A cleaning trolley needs an open tray that closes its upper cabinet and carries the push handle. Datum: height of the top edge, on the centre line; x runs into the tray from the handle-end face's outermost line, 32 mm lower (the face leans in 1°, so the top edge itself is at x = 0.56).

- Four posts, 49 × 35 mm, below at x = 25 and 451, y = ±232 mm; shoulders 64 mm down. Spigots are 28 long and 44 × 29 at the root, tapering 0.6° on the x faces, with 3.3 mm pilots there 10 mm above the shoulder, at y = ±229. Countersunk 4.2 × 19 screws with 8 mm heads go in through the tray's ends.
- The handle drops in from above. At y = ±107 it has keys 32 mm deep: a bar 23.5 wide from x = 3.25 to 7.65, a neck 11.4 wide, and a 13.5 × 23.5 cap. All narrow downwards by 1° a side.
- Its 4.2 × 45 screws stand at x = 11, heads on the top edge.
- At y = ±232 its hollow bar has slots open below, 5 mm wide at the bottom (43 mm down) and narrowing upwards by 1° a side, in a wall reaching 3.4 mm outside the face. Pads 32 mm wide at the keys and 18 mm at the slots rest against the end wall, 32 mm down.
- Leaning: 18 N m on the handle. Goods: 300 N.
- The far end takes similar keyed fittings.
- Wet cleaning. 5,000 yearly.

The handle's moment governs the end wall. With about 30 mm between pull and thrust, 18 N m becomes 600 N, so four places share it at some 150 N each.

Two are T-notches, 14 × 24 mm with a 12 mm mouth. The key's bar sits behind their lips and pulls on the rim, not on screws. The others are T-ribs outside the wall at y = ±232, with a 4 mm neck and a 14 mm crossbar that stands inside the handle's slotted ends. The far end repeats the notches.

The tray is injection-moulded PP with a 3 mm floor 32 mm below its edge. Ribs 2.1 mm thick run under both sides of each notch. Bosses below the floor give the 45 mm screws 13 mm of grip.

Four tapered sockets underneath take the posts. Their screw holes are cored by two slides; notches and T-ribs follow the mould's pull.

The part in FreeCAD (millimetres):

```python
"""Top tray. z = 0 is the floor's upper face, 32 mm below the brief's datum; x and y are the brief's."""

from math import radians, sqrt, tan

import FreeCAD as App
import Part
from FreeCAD import Vector

WALL = 3
RIB = 2.1
ROOT_R = 1
DRAFT = 1
RIB_DRAFT = 0.6
HEAD_D = 8
KEY_SCREW_L = 45
SINK = 0.4
PILOT, CLEAR, BOSS = 3.3, 4.8, 8.6
WIDTH = 500
CABINET = 476
RIM, FLOOR, CORNER = 32, 3, 5
SHELF_RIBS, SHELF_BAYS, SOCKET = 26, 8, (44, 30)
SPRUE_D = 5.5
NOTCH_Y, NOTCH_X, NOTCH, MOUTH = 107, 10, (14, 24), 12
SHELF_RIB_Y = (47, NOTCH_Y - (NOTCH[1] + WALL) / 2, NOTCH_Y + (NOTCH[1] + WALL) / 2, 167)  # two back each notch
KEY_X = 11
HOOK_Y = 232
HOOK_W = 14
HOOK_NECK = 4
POST_W = 49
POST_D = 35
POST_X, POST_Y = (25, CABINET - 25), 232
CROSS, WEB_Z = 10, 14.5  # a spigot's screws, from its shoulder and from the post's inner face
INNER_Y = POST_Y - POST_D / 2
SOCKETS = [(x, s * POST_Y) for x in POST_X for s in (-1, 1)]
POST_SCREW_Y = INNER_Y + WEB_Z


def pads(size, z0, z1, at, r=0, draft=DRAFT):
    """Rectangular pads, ribs or pockets, with corners of radius r, narrowing from z0 to z1."""
    x, y = size[0] / 2, size[1] / 2
    corners = [(-x, -y), (x, -y), (x, y), (-x, y)]
    inset = abs(z1 - z0) * tan(radians(draft))
    pad = Part.makeLoft([outline(corners, z0, 0, r), outline(corners, z1, inset, r)], True, True)
    return [pad.translated(Vector(px, py, 0)) for px, py in at]


def rounds(d, z0, z1, at):
    """Round bosses or holes."""
    height = abs(z1 - z0)
    end_r = d / 2 - height * tan(radians(RIB_DRAFT))
    return [Part.makeCone(d / 2, end_r, height, Vector(x, y, z0), Vector(0, 0, z1 - z0)) for x, y in at]


def outline(corners, z, inset, convex=1.5, concave=2.4):
    """An outline at height z, moved inwards by inset; the corners run anticlockwise, and are sharp if convex is 0."""
    arcs = []
    for i in range(len(corners)):
        a, b, c = (Vector(*corners[j % len(corners)], z) for j in (i - 1, i, i + 1))
        u, v = (b - a).normalize(), (c - b).normalize()
        turn = u.cross(v).z
        r = (convex if turn > 0 else concave) - turn * inset if convex else 0
        p = b + Vector(0, 0, 1).cross(u + v) * inset
        arcs.append((p - u * r, p + (v - u) * (r * (1 - sqrt(0.5))), p + v * r))
    edges = []
    for last, arc in zip(arcs, arcs[1:] + arcs[:1]):
        edges.append(Part.LineSegment(last[2], arc[0]).toShape())
        if convex:
            edges.append(Part.Arc(*arc).toShape())
    return Part.Wire(edges)


def deck_hollow(half, z0, z1):
    """The room above or below a deck's floor, from the corners of its half at high x."""
    corners = half + [(CABINET - x, -y) for x, y in half]
    inset = abs(z1 - z0) * tan(radians(RIB_DRAFT))
    return Part.makeLoft([outline(corners, z0, 0), outline(corners, z1, inset)], True, True)


def countersink(depth, above):
    """A moulded hole for a countersunk screw, with z = 0 on top of the head."""
    profile = [
        (0, -depth),
        (CLEAR / 2, -depth),
        (CLEAR / 2, (CLEAR - HEAD_D) / 2),
        (HEAD_D / 2 + 0.1, 0.1),
        (HEAD_D / 2 + 0.1, above),
        (0, above),
        (0, -depth),
    ]
    face = Part.Face(Part.makePolygon([Vector(x, 0, z) for x, z in profile]))
    return face.revolve(Vector(0, 0, 0), Vector(0, 0, 1), 360)


# The deck, hollow on both sides of its floor
middle = [(CABINET / 2, 0)]
wall_x, wall_y = CABINET - WALL, WIDTH / 2 - WALL
block_x = CABINET - NOTCH_X - NOTCH[0] / 2 - WALL
block_y0, block_y1 = NOTCH_Y - NOTCH[1] / 2 - WALL, NOTCH_Y + NOTCH[1] / 2 + WALL
post_x = POST_X[1] - POST_W / 2

upper = deck_hollow(
    [
        (wall_x, -wall_y),
        (wall_x, -block_y1),
        (block_x, -block_y1),
        (block_x, -block_y0),
        (wall_x, -block_y0),
        (wall_x, block_y0),
        (block_x, block_y0),
        (block_x, block_y1),
        (wall_x, block_y1),
        (wall_x, wall_y),
    ],
    RIM,
    0,
)
bottom = min(upper.Faces, key=lambda f: f.CenterOfMass.z)
upper = upper.makeFillet(ROOT_R, bottom.Edges)
lower = deck_hollow(
    [
        (post_x, -wall_y),
        (post_x, -INNER_Y),
        (wall_x, -INNER_Y),
        (wall_x, INNER_Y),
        (post_x, INNER_Y),
        (post_x, wall_y),
    ],
    -RIM,
    -FLOOR,
)

tray = pads((CABINET, WIDTH), 0, RIM, middle, CORNER)[0]
tray = tray.fuse(pads((CABINET, WIDTH), 0, -RIM, middle, CORNER))
tray = tray.cut(upper).cut(lower)
tray = tray.cut(pads(SOCKET, -RIM, -FLOOR, SOCKETS, 1, RIB_DRAFT))

# The screws that pass through the end walls into the sockets
face = (RIM - CROSS) * tan(radians(DRAFT)) + SINK
for x, out in ((face, -1), (CABINET - face, 1)):
    for s in (-1, 1):
        screw = countersink(WALL, 1)
        turn = App.Rotation(Vector(0, 0, 1), Vector(out, 0, 0))
        screw.Placement = App.Placement(Vector(x, s * POST_SCREW_Y, CROSS - RIM), turn)
        tray = tray.cut(screw)

# T-slots in both end rims, for the handle and other fittings
notches = [(x, s * NOTCH_Y) for x in (NOTCH_X, CABINET - NOTCH_X) for s in (-1, 1)]
mouths = [(x, s * NOTCH_Y) for x in (0, CABINET) for s in (-1, 1)]
tray = tray.cut(pads(NOTCH, RIM, 0, notches, 0.8)).cut(pads((2 * NOTCH_X, MOUTH), RIM, 0, mouths))

# Ribs and the sprue's stub
across = middle + [(CABINET / 2, s * y) for y in SHELF_RIB_Y for s in (-1, 1)]
along = [(k * CABINET / SHELF_BAYS, 0) for k in range(1, SHELF_BAYS)]
tray = tray.fuse(rounds(SPRUE_D, -FLOOR, -RIM, middle))
tray = tray.fuse(pads((CABINET - 4, RIB), -FLOOR, -SHELF_RIBS, across, draft=RIB_DRAFT))
tray = tray.fuse(pads((RIB, WIDTH - 4), -FLOOR, -SHELF_RIBS, along, draft=RIB_DRAFT))

keys, hook_x = [(KEY_X, s * NOTCH_Y) for s in (-1, 1)], -WALL - 0.7
# Bosses for the handle's screws, each with a cross rib
tray = tray.fuse(rounds(BOSS, -FLOOR, RIM - KEY_SCREW_L - 4, keys))
tray = tray.fuse(pads((RIB, NOTCH[1] + WALL), -FLOOR, RIM - KEY_SCREW_L - 2, keys, draft=RIB_DRAFT))
tray = tray.cut(rounds(PILOT, 0, RIM - KEY_SCREW_L - 2, keys))

# T-ribs that stand inside the handle's bar; their necks run from the middle of the head into the wall
heads = [(hook_x - HOOK_NECK / 2, s * HOOK_Y) for s in (-1, 1)]
necks = [(hook_x / 2, s * HOOK_Y) for s in (-1, 1)]
hooks = pads((HOOK_NECK, HOOK_W), 0, RIM - WALL, heads) + pads((4 - hook_x, HOOK_NECK), 0, RIM - WALL, necks)
tray = tray.fuse(hooks)

result = tray.removeSplitter()
Part.show(result)
```
